The middle segment of a robot hand's little finger turns between two hinges 31.5 mm apart; 40 are needed a year. At the near hinge, the datum, it straddles a tongue 10.2 mm wide and holds a 2 mm pin 20 mm long. A 6 mm wide link drives it through a second pin, 16 mm long and also held here, 3.6 mm toward the palm and 3.6 mm toward the tip from that hinge, with about 75 N at motor stall when the finger is half curled. At the far hinge the fingertip's cheeks stand 10.8 mm apart and bend to about 67°, and the tip's own second pin circles the hinge at 6 mm radius on the palm side. Another 6 mm link and an elastic band run lengthwise through the segment.

With a link and a band inside, the segment can't be a solid bar. It is a channel 6.6 mm wide, open toward the palm, between two strong side walls. The back over it is only about 2 mm thick, but the side walls carry the bending.

The near end forks round the tongue with 0.3 mm of play a side. At 16.4 mm body width each cheek is just 2.8 mm thick, so round bosses raise the hinge pin's grip to 4.6 mm a side. The driven pin is held over 2.6 mm a side: 75 N / (2 × 2.6 × 2 mm) = 7 MPa, the highest pressure in the piece.

The far end is a tongue 10.2 mm wide, which the channel splits into two lugs 1.8 mm thick, with a curved way in which the tip's second pin swings.

PETG, printed on the flat palm face, puts the layers along the forks. Held pins get reamed 1.98 mm holes; the far hinge is drilled to 2.05 mm.

CAD program (CadQuery, mm):

```python
"""Little middle."""

import math
import cadquery as cq

PIN = 2  # ISO 2338 ground pins throughout
TIGHT = 1.98
RUNNING = 2.05
PLAY = 0.3
CHEEK, CHANNEL, LOBE_TAPER, BOSS_D = 5.1, 3.3, 15, 4.6  # half widths of a joint's tongue and of the open channel
FORK = CHEEK + PLAY
EYE_R = 2.2
LENGTHS = (43, 31.5)
WIDTHS = (16.4, 15.8)
BACKS = (9.4, 9)
PALM, FLAT, FULL, LOBE = 7.8, 5.6, 3, 6.2
POCKET = 10.5
PIN_LENGTH = 20
ANCHORS = ((4.6, 37), (4.6, 37))
CRANKS = ((5.1, 45), (6, 45))
POSE = (1, 11, 4)
TRAVEL = 90
STOP = -4
LEAD_IN = 0.2


def polar(r, degrees):
    """y, z of a point that lies so many degrees from a segment's axis toward its back."""
    return r * math.sin(math.radians(degrees)), r * math.cos(math.radians(degrees))


def flexed(point, degrees):
    c, s = math.cos(math.radians(degrees)), math.sin(math.radians(degrees))
    return point[0] * c - point[1] * s, point[0] * s + point[1] * c


def plus(a, b):
    return a[0] + b[0], a[1] + b[1]


def side_view(x, y=0, z=0):
    return cq.Workplane("YZ", origin=(x, y, z))


def oval(z, half_width, low, high, full=2.0):
    """A closed section at height z: a superellipse that reaches `low` toward -y and `high` toward +y."""
    power = lambda v: math.copysign(abs(v) ** (2 / full), v) if abs(v) > 1e-9 else 0
    turns = [math.radians(a - 90) for q in range(4) for a in (90 * q, 90 * q + 14, 90 * q + 34, 90 * q + 56, 90 * q + 76)]
    points = [
        cq.Vector(half_width * power(math.cos(t)), (high if math.sin(t) > 0 else low) * power(math.sin(t)), z)
        for t in turns
    ]
    run = [0]
    for a, b in zip(turns, turns[1:] + turns[:1]):
        run.append(run[-1] + math.hypot(power(math.cos(b)) - power(math.cos(a)), power(math.sin(b)) - power(math.sin(a))))
    return cq.Wire.assembleEdges([cq.Edge.makeSpline(points, periodic=True, parameters=run)])


def link_ends(k, first, second):
    """y, z of link k's anchor and crank pin in the segment that it runs through, at the angles of that segment's two hinges."""
    anchor = flexed(polar(*ANCHORS[k]), -first)
    crank = flexed(polar(CRANKS[k][0], -CRANKS[k][1]), second)
    return anchor, (crank[0], crank[1] + LENGTHS[k])


def link_length(k):
    return math.dist(*link_ends(k, *POSE[k:k + 2]))


def curl(first):
    """The three hinge angles that go with the first one."""
    angles = [first]
    for k in (0, 1):
        low, high = -25, 125
        for _ in range(40):
            middle = (low + high) / 2
            if math.dist(*link_ends(k, angles[k], middle)) > link_length(k):
                low = middle
            else:
                high = middle
        angles.append(low)
    return angles


length = LENGTHS[1]
fork_radius = ANCHORS[0][0] + EYE_R + PLAY

# The outer body of the segment, with its flat palm face
(w0, w1), (b0, b1) = WIDTHS, BACKS
belly = PALM / (1 - (2 * FLAT / w0) ** FULL) ** (1 / FULL)
rows = [
    oval(-LOBE - 1, w0 / 2, belly, b0, FULL),
    oval(length / 2, ((w0 + w1) / 2 - 0.2) / 2, belly, (b0 + b1) / 2, FULL),
    oval(length + 9, w1 / 2, belly, b1, FULL),
]
part = cq.Workplane(obj=cq.Solid.makeLoft(rows))
part = part.cut(
    cq.Workplane("XY").box(40, 20 - PALM, 100, centered=(True, False, False)).translate((0, -20, -20))
)

# The near end: two round cheeks with raised pin bosses, and a pocket for the tongue before it
touch = polar(LOBE, 270 - LOBE_TAPER)
bend = plus(touch, polar(25, -LOBE_TAPER))
waste = (
    side_view(-20)
    .polyline([touch, bend, (-20, bend[1]), (-20, -20), (20, -20), (20, PLAY), (math.sqrt(LOBE**2 - PLAY**2), PLAY)])
    .threePointArc((0, -LOBE), touch)
    .close()
    .extrude(40)
)
part = part.cut(waste)
pocket = (
    side_view(-FORK)
    .polyline([(-20, -20), (-20, POCKET), (1, POCKET), polar(fork_radius - 0.2, 52), (fork_radius - 1, 0), (10, -20)])
    .close()
    .extrude(2 * FORK)
)
part = part.cut(pocket).cut(side_view(-FORK).circle(fork_radius).extrude(2 * FORK))

second_pin = polar(CRANKS[0][0], -CRANKS[0][1])
second_half = w0 / 2 + 0.25
for side in (-1, 1):
    part = part.union(
        side_view(side * (FORK + 1)).circle(BOSS_D / 2).extrude(side * (PIN_LENGTH / 2 - FORK - 1))
    )
    part = part.union(
        side_view(side * (FORK + 0.5), *second_pin)
        .circle((BOSS_D - 0.7) / 2)
        .extrude(side * (second_half - FORK - 0.5))
    )

# What the next segment's cheeks sweep out beside the tongue
most = curl(TRAVEL)[2] + 1
radius = LOBE + 0.45
touch = polar(radius, 270 - LOBE_TAPER - most)
reach = (PALM + 0.45 - radius * math.cos(math.radians(LOBE_TAPER))) / math.sin(math.radians(LOBE_TAPER))
bend = plus(touch, polar(reach, -LOBE_TAPER - most))
stop_far = flexed((20, PLAY), STOP)
stop_rim = flexed((math.sqrt(radius**2 - PLAY**2), PLAY), STOP)
for low in (-20, CHEEK):
    shoulder = (
        side_view(low, 0, length)
        .polyline([touch, bend, plus(bend, flexed((0, 25), most)), (-40, 30), (20, 30), stop_far, stop_rim])
        .threePointArc(polar(radius, (270 - LOBE_TAPER - most + 90 - STOP) / 2), touch)
        .close()
        .extrude(20 - CHEEK)
    )
    part = part.cut(shoulder)

# The lug round the hinge and round the link's anchor behind it
anchor, root = polar(*ANCHORS[1]), polar(ANCHORS[1][0], 120 - STOP)
lug = side_view(-CHEEK, 0, length).circle(CRANKS[1][0] - PIN / 2 - 0.35).extrude(2 * CHEEK)
lug = lug.union(side_view(-CHEEK, 0, length).polyline([(0, 0), anchor, root]).close().extrude(2 * CHEEK))
for end, width in (((0, 0), 2 * EYE_R), (root, 2 * EYE_R - 0.02)):
    lug = lug.union(
        side_view(-CHEEK, 0, length)
        .pushPoints([((end[0] + anchor[0]) / 2, (end[1] + anchor[1]) / 2)])
        .slot2D(
            math.dist(end, anchor) + width,
            width,
            math.degrees(math.atan2(anchor[1] - end[1], anchor[0] - end[0])),
        )
        .extrude(2 * CHEEK)
    )

# The far end: a tongue with a hooked way for the next segment's crank pin
radius, angle = CRANKS[1]
waste = (
    side_view(-CHEEK, 0, length)
    .polyline([(-20, -14), (-radius - 2, -2), (-1, -1), flexed((0, PLAY), STOP), stop_far, (20, 30), (-20, 30)])
    .close()
    .extrude(2 * CHEEK)
)
sweep_from, sweep_to = 60, angle + most
middle = (sweep_from + sweep_to) / 2
path_r, half = radius - 0.3, 3.3 / 2
hook = (
    side_view(-CHEEK, 0, length)
    .moveTo(*polar(path_r + half, -sweep_from))
    .threePointArc(polar(path_r + half, -middle), polar(path_r + half, -sweep_to))
    .threePointArc(plus(polar(path_r, -sweep_to), polar(half, -sweep_to - 90)), polar(path_r - half, -sweep_to))
    .threePointArc(polar(path_r - half, -middle), polar(path_r - half, -sweep_from))
    .threePointArc(plus(polar(path_r, -sweep_from), polar(half, 90 - sweep_from)), polar(path_r + half, -sweep_from))
    .close()
    .extrude(2 * CHEEK)
)
part = part.cut(waste.union(hook).cut(lug))

# The open channel
part = part.cut(
    cq.Workplane("XY")
    .box(2 * CHANNEL, 20 + fork_radius + 0.1, 90, centered=(True, False, False))
    .translate((0, -20, -10))
)

# The pins' holes through both cheeks, drilled in line, with a lead-in at each mouth
bores = [
    (0, 0, TIGHT, PIN_LENGTH / 2),
    (*second_pin, TIGHT, second_half),
    (0, length, RUNNING, CHEEK),
]
for y, z, d, half in bores:
    part = part.cut(side_view(-half, y, z).circle(d / 2).extrude(2 * half))
for y, z, d, half in bores:
    for side in (-1, 1):
        part = part.cut(
            cq.Workplane(
                obj=cq.Solid.makeCone(
                    d / 2 + LEAD_IN,
                    d / 2 - LEAD_IN,
                    2 * LEAD_IN,
                    cq.Vector(side * half, y, z),
                    cq.Vector(-side, 0, 0),
                )
            )
        )

result = part
```
